- Holds seven blade ends down in the frame of a potato cutter, so that the blades can't lift out when the pusher draws back. Two per cutter, 40,000 a year.
- The blade ends are 0.8 thick at a pitch of 10.8, so they span 65.6. Each has a notch 11 wide whose floor lies 2.7 below the frame's back face.
- The side of the frame that they lie in is 15.7 wide and 117 long.
- M3 threads in the frame, 54 apart, midway between blades.
- The back face clamps against a flat seat, so nothing may stand out of it.
- The load is light: only the drag of clinging potato.
- Washed daily with the frame; near food.

With so little load, the face that nothing may cross decides the shape. A flat strip 2.5 thick lies on the notch floors and ends 0.2 below the frame's back. Countersunk M3 heads sink into it: they take 1.7 of the thickness and leave 0.8 of straight hole beneath.

It is 10 wide, which enters the 11 notches and leaves 1.6 of metal beside each head. At 76 long it covers all seven blade ends with about 5 to spare at either side.

Stainless 304 suits the daily wash. The strip is blanked, then drilled and countersunk in a jig, and tumbled to take off the burrs. Its ends are full half-rounds, so a round cutter can mill a matching recess in the frame.

The part in CadQuery (millimetres):

```python
"""Keeper. A flush strip across seven blade ends. Its underside, z = 0, lies on the notch floors, 2.7 below the frame's back face; the screw heads sink into its top."""

import cadquery as cq

M3_CLEAR = 3.4
M3_HEAD = 6.72  # ISO 10642
OPENING = 10
BLADE_T = 0.8
PITCH = OPENING + BLADE_T
KEEPER_L = 76
KEEPER_W = 10
KEEPER_T = 2.5
KEEPER_SPAN = 5 * PITCH

result = (
    cq.Workplane("XY")
    .slot2D(KEEPER_L, KEEPER_W, 90)
    .extrude(KEEPER_T)
    .faces(">Z")
    .workplane(origin=(0, 0, KEEPER_T))
    .pushPoints([(0, -KEEPER_SPAN / 2), (0, KEEPER_SPAN / 2)])
    .cskHole(M3_CLEAR, M3_HEAD, 90)
)
```
